Please design the front tube of a furnace pyrometer. It guides cleaning air across the window and out, and must unscrew by hand so that the window can be wiped.

Measure from the front face of the collar that holds it. The collar has an M48 × 1 thread, 13 deep. Three recessed screw heads in its face reach 33.5 mm from the axis and should be covered. Inside stands a round boss, 39.9 across, whose end is 7 mm behind the datum; the window lies within it. Air, up to 5 Nm³/h, fills the space round the boss behind your thread.

The line of sight needs 25 mm clear. The tube touches nothing ahead and may reach 60 mm forward. Surroundings are at 180 °C and dusty, and a knock of 100 N is possible. We build 1,000 a year.

Air has to come from round the boss and sweep inward over the glass, so the threaded stub doubles as an air guide. Its 42 bore leaves a 1.05 mm ring gap along 6 mm of the boss. That gap is 135 mm² in area, so it hardly holds the flow back. A roof 3 mm ahead of the boss then turns the air toward the axis.

The outlet bore is 32, clear of the 25 mm sight. Over its 45 mm length dust must travel against the stream, which runs at 1.7 m/s at full flow.

A step 68 across and 13 long covers the screw heads and gives the hand something to grip. The tube ahead is 43 across, and its 5.5 mm wall shrugs off knocks. A 2 mm thread relief lets the step seat flat. All of it is round, so it is turned from 6061 and anodised.

CAD program (build123d, mm):

```python
"""Nose. The step's rear face is z = 0; the stub rings the casing's boss with the purge gap."""

from build123d import *

EDGE = 0.5  # broken edge
NOSE_Z = 100
STEP_D, STEP_L, NOSE_D, NOSE_L = 68, 13, 43, 41
NOSE_BORE = 32
NOSE_M = 48
NOSE_STUB = 13
AIR_GAP = 1
BOSS_D = 40
CASING_L = 93


def section(*corners):
    """Half section of a round piece: corners are (diameter, z) or (diameter, z, chamfer)."""
    with BuildSketch() as half:
        Polygon(*[(d / 2, z) for d, z, *_ in corners], align=None)
        for d, z, size in [c for c in corners if len(c) == 3]:
            chamfer(half.vertices().sort_by_distance((d / 2, z))[0], size)
    return Plane.XZ * half.sketch


def groove(d, root, z, width):
    """The four corners of a groove, in rising order."""
    return [(d, z), (root, z), (root, z + width), (d, z + width)]


skirt, roof = BOSS_D + 2 * AIR_GAP, CASING_L + 3 - NOSE_Z
with BuildPart() as p:
    revolve(section((skirt, -NOSE_STUB), (NOSE_M, -NOSE_STUB, 0.7), *groove(NOSE_M, NOSE_M - 1.5, -2, 2)[:3], (STEP_D, 0),
                    (STEP_D, STEP_L, EDGE), (NOSE_D, STEP_L), (NOSE_D, NOSE_L, EDGE), (NOSE_BORE, NOSE_L, EDGE),
                    (NOSE_BORE, roof), (skirt, roof)), Axis.Z)

result = p.part
```
